A cat toy car looks for furniture with an infrared pair behind its face. This part is that face. Datum: floor under the rear axle's middle; y to the rear, z up.

1. Pass 940 nm light both ways, yet look black.
2. Continue the body's surface. In the middle it is a quarter ellipse from y −56, z 23.5 up to y −20, z 44. At x ±14 it runs from y −52, z 23.5 to y −22.8, z 40.9.
3. Cover the face from z 22 at the nose to about y −28.
4. The two optical tubes point forward at x ±3.2, z 25.7 and end 1.45 mm under the body's surface.
5. Leave a lamp spot uncovered, 4 mm across, at x 15, y −28.
6. The white shell behind can be sunk up to 1.5 mm to carry it.
7. Claws scratch it and paws press with 15 N.
8. 200,000 a year.

The pane has to be dark to the eye, clear at 940 nm and tough under claws. PC in an infrared-passing black does all three, and injection moulding gives the double curve in one shot from a polished cavity.

It is about 1.2 mm thick throughout, so light meets the same depth of material at both eyes. That leaves 0.25 mm in front of the tubes. The back follows the front, so the pane can lie on a sunk bed and be glued all over; the shell then carries a paw's 15 N, except over the opening for the tubes and along the bottom edge.

Seen square on, from 45 degrees above the front, the outline is about 29 mm wide and slightly narrower at the top. Corners of about 6 mm keep it off the lamp spot at the left shoulder. The outline is drawn 0.1 mm inside its recess all round, so it drops in without force.

The model, in CadQuery:

```python
"""Visor."""

import math
import cadquery as cq

MIDDLE = dict(nose=-56, rear=18, belly=3, roof=44, brow=36, chin=22.5, rump=21.5)
FLANK = dict(nose=-41.3, rear=6.5, belly=11.3, roof=32.6, brow=11, chin=12.5, rump=10)
FLANK_X, BULGE_X = 20.3, 21.3  # the flat flank, and how far the rounding would reach without it
FULL_ACROSS, FULL_CHIN = 2.5, 2.4  # 2 is an ellipse, more is fuller
SEAM_Z = 23.5  # the shells meet at the widest line
GAP = 0.1  # round a trapped piece
VISOR_LOW, VISOR_HIGH = -23.9, 11.1  # its ends, along the slope
VISOR_W_LOW, VISOR_W_HIGH, VISOR_R = 29, 27.6, 6.2
VISOR_BOW_LOW, VISOR_BOW_HIGH = 3.2, 1.6
VISOR_T = 1.2
VISOR_AT, VISOR_TOP_AT = 54.5, 50.5  # how far out its sides and its top edge meet the skin
VISOR_FLARE = (2.5, 1, 46.5)  # of its sides, its low edge and its top edge, so that the recess draws upward


def sin(degrees):
    return math.sin(math.radians(degrees))


def cos(degrees):
    return math.cos(math.radians(degrees))


def tan(degrees):
    return math.tan(math.radians(degrees))


VISOR = cq.Plane(origin=(0, 0, 0), xDir=(1, 0, 0), normal=(0, -1, 1))


def side_outline(x, nose, rear, belly, roof, brow, chin, rump):
    """The closed outline at x: four quarter curves that meet at the seam, with a straight roof and belly between."""
    def quarter(y, length, z, full):
        return [cq.Vector(x, y + length * (1 - abs(cos(a)) ** (2 / full)), SEAM_Z + (z - SEAM_Z) * sin(a) ** (2 / full)) for a in range(91)]

    def spaced(fine):
        run = [0.0]
        for a, b in zip(fine, fine[1:]):
            run.append(run[-1] + (b - a).Length)
        spots = []
        for k in range(16):
            s = run[-1] * k / 16
            i = max(j for j, r in enumerate(run) if r <= s)
            spots.append(fine[i] + (fine[i + 1] - fine[i]) * ((s - run[i]) / (run[i + 1] - run[i])))
        return spots

    points = spaced(quarter(nose, brow, roof, 2) + quarter(rear, -rump, roof, 2)[::-1])
    points += spaced(quarter(rear, -rump, belly, 2) + quarter(nose, chin, belly, FULL_CHIN)[::-1])
    edge = cq.Edge.makeSpline(points[23:] + points[:23], periodic=True, parameters=list(range(33)))
    return cq.Wire.assembleEdges([edge])


def skin(inset=0.0):
    """The body as one solid, or the same so much further in."""
    inward = dict(nose=1, rear=-1, belly=1, roof=-1, brow=-1, chin=-1, rump=-1)
    reach, flat = BULGE_X - inset, FLANK_X - inset
    fall = lambda x: (1 - abs(x / reach) ** FULL_ACROSS) ** (1 / FULL_ACROSS)
    sections = []
    for k in range(-8, 9):
        x = flat * sin(k * 9) / sin(72)
        share = (fall(x) - fall(flat)) / (1 - fall(flat))
        sizes = {name: (FLANK[name] + way * inset / 4) * (1 - share) + (MIDDLE[name] + way * inset) * share for name, way in inward.items()}
        sections.append(side_outline(x, **sizes))
    return cq.Solid.makeLoft(sections)


def visor_prism(more):
    """The visor's outline, drawn through the nose; it flares outward, and at the top it stands upright."""
    sections = []
    for z in (44, 62):
        wider = (z - VISOR_AT) * tan(VISOR_FLARE[0])
        foot, top = VISOR_LOW - (z - VISOR_AT) * tan(VISOR_FLARE[1]), VISOR_HIGH + (z - VISOR_TOP_AT) * tan(VISOR_FLARE[2])
        low_x, high_x = VISOR_W_LOW / 2 + wider, VISOR_W_HIGH / 2 + wider
        outline = (
            cq.Workplane(VISOR)
            .workplane(offset=z)
            .moveTo(-low_x, foot + VISOR_BOW_LOW)
            .threePointArc((0, foot), (low_x, foot + VISOR_BOW_LOW))
            .lineTo(high_x, top - VISOR_BOW_HIGH)
            .threePointArc((0, top), (-high_x, top - VISOR_BOW_HIGH))
            .close()
            .val()
        )
        sections.append(outline.fillet2D(VISOR_R, outline.Vertices()).offset2D(more)[0])
    return cq.Solid.makeLoft(sections, True)


def make_visor():
    """A pane of even thickness, flush with the skin and glued all over its bed. z points outward."""
    pane = cq.Workplane(obj=skin()).intersect(cq.Workplane(obj=visor_prism(-GAP))).cut(cq.Workplane(obj=skin(VISOR_T)))
    return cq.Workplane(obj=pane.val().moved(cq.Location(VISOR).inverse))


result = make_visor()
```
